I need the lower half of an enclosure for a drone's flight-control board, 500 a year.

Datum: the board's centre, +y to the rear. The board is 56 x 56 x 1.6 mm with 3 mm corners, and has solder joints up to 0.8 mm high underneath, none within 1 mm of its edge. A lid closes from above and seats level with the board's top. The lid has pilots for 2.2 x 9.5 tapping screws, 6 mm deep, at (±29.5, -29.5) and (±23, 31).

The enclosure stands on a foam pad, 44 x 44 x 3 mm, stuck to a 1.6 mm deck. The deck has 3.6 mm holes at (26, 0) and (-26, 8). Use them to keep the gyroscopes facing ahead, but don't carry rotor vibration (about 110 Hz in hover) past the foam.

A receiver begins at y = 46 and a power module at y = -52. Spray mist must stay out.

The case must hold the board square to the craft while it floats on foam. I make it a shallow tray in PA12, sintered from powder with its open side up. That gives the ledge, ears and pegs in one piece without a mould, at only 500 a year.

The floor is 1.5 mm thick. The board lies on a ledge 1 mm high, with 0.3 mm of play round it, and comes flush with the rim. Its solder joints clear the floor by 0.2 mm. The ledge reaches 0.7 mm under the centred board. Once the board has slid over by its play, that becomes 1 mm under one edge, just where joints may begin, and the opposite edge still rests on 0.4 mm. A reach of 1 mm would grow to 1.3 mm and could catch a joint. The whole tray is 4.1 mm high.

Two pegs, of 5 mm at (26, 0) and 3 mm at (-26, 8), reach 4.6 mm down, through foam height and deck. With 0.3 mm of air all round in their holes, they set the heading without bridging the foam. Their unequal places alone don't rule out turning the case round: turned by 180° and set 8 mm further back, two equal pegs would swap holes and go in, and the gyroscopes would face backward. The 5 mm peg can't enter the other hole, which is 3.6 mm. Its own hole must be 5.6 mm, and I ask the deck's designer to open it from 3.6 mm; the case doesn't go on without that.

Four ears of 5.6 mm carry 2.4 mm screw holes. The screws leave 5.4 mm for the lid, just short of its pilots' ends. Their heads hang in the foam's 3 mm gap.

The closed floor keeps spray mist out from below. The flat joint between rim and lid would let it in, so a thin bead of neutral-cure silicone goes on the rim, wherever the lid lands, and the screws squeeze it to a film while it is wet. It gives off no acid that would attack the board. Whoever opens the case cuts the bead and lays a new one.

The model, in CadQuery:

```python
"""Controller case. The board lies on a ledge, flush with the rim; the screws come from below.
The lid is bedded on the rim in neutral-cure silicone.
z = 0 is the floor's underside, 3.3 mm below the board's centre."""

import cadquery as cq

PLATE_T = 1.6
TAPPING_HOLE = 2.4
FOAM_T = 3
CONTROLLER = (56, 56)
CASE_WALL = 1.5
CASE_PLAY = 0.3
CASE_LEDGE = 1  # height
LEDGE_REACH = 0.7  # under the centred board; the play makes it 1, where solder joints may begin
EAR_D = 5.6
CASE_EARS = ((-29.5, -29.5), (29.5, -29.5), (23, 31), (-23, 31))  # the lid fits one way only
CASE_PEGS = ((26, 0, 5), (-26, 8, 3))  # x, y and diameter: the case goes on one way only


def board_outline(size, corner, grow, ears=()):
    """A board's outline, grown all round, with an ear for each screw."""
    outline = (
        cq.Sketch()
        .rect(size[0] + 2 * grow, size[1] + 2 * grow)
        .vertices()
        .fillet(corner + grow)
        .reset()
    )
    if ears:
        outline = outline.push(ears).circle(EAR_D / 2).reset().clean()
    return outline


height = CASE_WALL + CASE_LEDGE + PLATE_T
case = (
    cq.Workplane("XY")
    .placeSketch(board_outline(CONTROLLER, 3, CASE_PLAY + CASE_WALL, CASE_EARS))
    .extrude(height)
)
case = case.cut(
    cq.Workplane("XY", origin=(0, 0, height))
    .placeSketch(board_outline(CONTROLLER, 3, CASE_PLAY))
    .extrude(-PLATE_T)
)
case = case.cut(
    cq.Workplane("XY", origin=(0, 0, CASE_WALL))
    .placeSketch(board_outline(CONTROLLER, 3, -LEDGE_REACH))
    .extrude(CASE_LEDGE)
)
case = case.cut(
    cq.Workplane("XY").pushPoints(CASE_EARS).circle(TAPPING_HOLE / 2).extrude(height)
)
for x, y, d in CASE_PEGS:
    case = case.union(
        cq.Workplane("XY").center(x, y).circle(d / 2).extrude(-(FOAM_T + PLATE_T))
    )
case = case.edges("<Z").chamfer(0.4)

result = case
```
